This gear drives the output wheel of a small servo and carries the highest tooth force in it, 59 N at stall. It turns freely on a fixed 1.2 mm pin between thrust washers 4.4 mm apart, plus 0.1 mm of end play; with depths counted down from the upper one, a 12-tooth pinion (module 0.2, shifted +0.45) drives it from 6 mm away, between -0.4 and 1.95 mm, with 25 N, and it drives a 40-tooth wheel (module 0.3, shifted -0.2) 7.9 mm away, between 1.65 and 4.35 mm. Above that wheel its shaft is 5.5 mm across; the train runs in grease and damp air, and 20,000 gears are made a year.

Six millimetres to a 12-tooth pinion of module 0.2 gives a 48-tooth wheel. On the output side, 7.9 mm gives a 12-tooth pinion of module 0.3, shifted by +0.5 to thicken its roots.

The wheel is 1.4 mm thick and ends 0.25 mm above the output wheel. Its tips pass the output shaft by 0.21 mm. The pinion is 3 mm long, so it covers all 2.7 mm of its partner. There, 59 N gives about 59 / (2.7 × 0.3 × 0.35) = 210 MPa. The wheel's teeth, thinned by their shift of -0.45, bear more: 25 N gives about 25 / (1.4 × 0.2 × 0.22) = 410 MPa at their roots. That calls for hardened steel, here 42CrMo4.

Metal injection moulding joins wheel and pinion without a press fit that could slip. The bore, broached to 1.21 mm before hardening, runs the full 4.4 mm and keeps the gear upright on its pin.

The part in CadQuery (millimetres):

```python
"""Third gear, drawn upside down: z = 0 is the wheel's face at the upper washer, and z counts the depth below it."""

from math import acos, cos, pi, radians, sin, tan
import cadquery as cq


class Gear:
    def __init__(self, teeth, module, shift, addendum, dedendum, backlash, angle=20):
        self.teeth = teeth
        self.module = module
        self.shift = shift
        self.addendum = addendum
        self.dedendum = dedendum
        self.backlash = backlash
        self.angle = angle


WHEEL_2 = Gear(48, 0.2, -0.45, 1.15, 1.4, 0.03)
WHEEL_3 = WHEEL_2
PINION_3 = Gear(12, 0.3, 0.5, 1, 1.3, 0.01)
ROOT_ROUND = 0.2  # depth of the round in each tooth gap, in modules
GEAR_BORE = 1.21
BORE_LEAD = 0.1
WHEEL_3_T = 1.4
PINION_3_L = 3


def tip_d(gear):
    return gear.module * (gear.teeth + 2 * gear.addendum + 2 * gear.shift)


def root_d(gear):
    return gear.module * (gear.teeth - 2 * gear.dedendum + 2 * gear.shift)


def section(*corners):
    """Half section of a round piece, from (diameter, height) corners."""
    return cq.Workplane("XZ").polyline([(d / 2, z) for d, z in corners]).close()


def gap_on_x(gear):
    """The turn that sets a tooth gap on the line of centres."""
    return 180 / gear.teeth


def toothed(gear, z, turn=0):
    """Involute outline with a tooth on +x; the flanks are arcs through three points of the involute. Roots are round."""
    base = gear.module * gear.teeth / 2 * cos(radians(gear.angle))
    tip, root = tip_d(gear) / 2, root_d(gear) / 2 + ROOT_ROUND * gear.module
    thick = gear.module * (pi / 2 + 2 * gear.shift * tan(radians(gear.angle))) - gear.backlash
    involute = lambda a: tan(a) - a
    half = lambda r: thick / (gear.module * gear.teeth) + involute(radians(gear.angle)) - involute(acos(min(base / r, 1)))
    start, pitch = max(root, base + 0.01), 2 * pi / gear.teeth
    middle = 0.55 * start + 0.45 * tip
    at = lambda r, side, by: (r * cos(by + side * half(max(r, start))), r * sin(by + side * half(max(r, start))))

    plan = cq.Workplane("XY", origin=(0, 0, z)).moveTo(*at(root, -1, radians(turn)))
    for k in range(gear.teeth):
        by = radians(turn) + k * pitch
        if start > root:
            plan = plan.lineTo(*at(start, -1, by))
        plan = (
            plan.threePointArc(at(middle, -1, by), at(tip, -1, by))
            .threePointArc(at(tip, 0, by), at(tip, 1, by))
            .threePointArc(at(middle, 1, by), at(start, 1, by))
        )
        if start > root:
            plan = plan.lineTo(*at(root, 1, by))
        plan = plan.threePointArc(at(root_d(gear) / 2, 0, by + pitch / 2), at(root, -1, by + pitch))
    return plan.close()


def gear_bore(foot, top, bore):
    """Half section of a running bore, with a lead-in at each end."""
    mouth = bore + 2 * BORE_LEAD
    return section((0, foot), (mouth, foot), (bore, foot + BORE_LEAD), (bore, top - BORE_LEAD), (mouth, top), (0, top))


bore = GEAR_BORE
wheel = WHEEL_3
wheel_t = WHEEL_3_T
pinion = PINION_3
height = WHEEL_3_T + PINION_3_L

result = (
    toothed(wheel, 0)
    .extrude(wheel_t)
    .union(toothed(pinion, wheel_t, turn=gap_on_x(pinion)).extrude(height - wheel_t))
    .cut(gear_bore(0, height, bore).revolve(360, (0, 0, 0), (0, 1, 0)))
)
```
